Inside an oil-filled gear case, a bronze worm wheel must slip on its shaft at 16 N m. The wheel is 14 mm wide with a plain 30 mm bore; the shaft is 19.96 mm, with a 6 x 6 x 20 mm key centred under the wheel and standing 2.5 mm proud. A pair of these parts, one on each side, carries the wheel and pinches it. They are pressed together by a 40 mm disc spring giving 4.5 kN, against a 25 mm collar at the far end. A worm 24 mm in diameter crosses with its axis 33 mm from the shaft's. Four parts a year are needed.

With two faces, 4.5 kN and oily friction of about 0.10, slipping at 16 N m needs a mean radius of 17.8 mm. A face from the wheel's 30 mm bore out to 41 mm gives that. Inside the chamfers 547 mm² bear, at 4,500 / 547 = 8.2 MPa. The rim also passes the worm by more than 2 mm.

Each cheek has a spigot of 29.94 mm on which the wheel turns when it slips. The spigots are 6.5 mm long, so 1 mm stays free between them and the spring's force reaches the wheel.

The flange is 4 mm thick. On the cheek that rests on the collar, the wheel's push acts about 2.8 mm outside the spigot and bends the flange to roughly 50 MPa, which 316 bears easily. The same steel runs well against bronze in oil.

Bore, spigot and friction face are turned in one chucking so that they run true. The keyway is broached through, leaving 1.8 mm of wall in the spigot at the keyway's corners.

CAD program (CadQuery, mm):

```python
"""Clutch cheek. Two are keyed to the shaft and pinch the wheel, which can turn on their spigots. The disc spring is set so that it slips at 16 N m in oil."""

import cadquery as cq

WHEEL_W = 14
WHEEL_BORE = 30
CLUTCH_SEAT_D = 20
CLUTCH_D = 41
CLUTCH_T = 4
CLUTCH_GAP = 1
WHEEL_KEY = (6, 20, 3.5)
PLAY = 0.06
LEAD_IN = 0.3

CLUTCH_KEYWAY = CLUTCH_SEAT_D / 2 + 2.8

spigot = (WHEEL_W - CLUTCH_GAP) / 2
keyway = cq.Workplane("XY").box(CLUTCH_KEYWAY, WHEEL_KEY[0], 200, centered=(False, True, True))

result = (
    cq.Workplane("XY")
    .circle(CLUTCH_D / 2)
    .extrude(CLUTCH_T)
    .edges("%CIRCLE")
    .chamfer(LEAD_IN)
    .faces("<Z")
    .workplane()
    .circle((WHEEL_BORE - PLAY) / 2)
    .extrude(spigot)
    .faces("<Z")
    .edges()
    .chamfer(LEAD_IN)
    .faces("<Z")
    .workplane()
    .hole(CLUTCH_SEAT_D)
    .edges("%CIRCLE")
    .edges(cq.selectors.RadiusNthSelector(0))
    .chamfer(LEAD_IN)
    .cut(keyway)
)
```
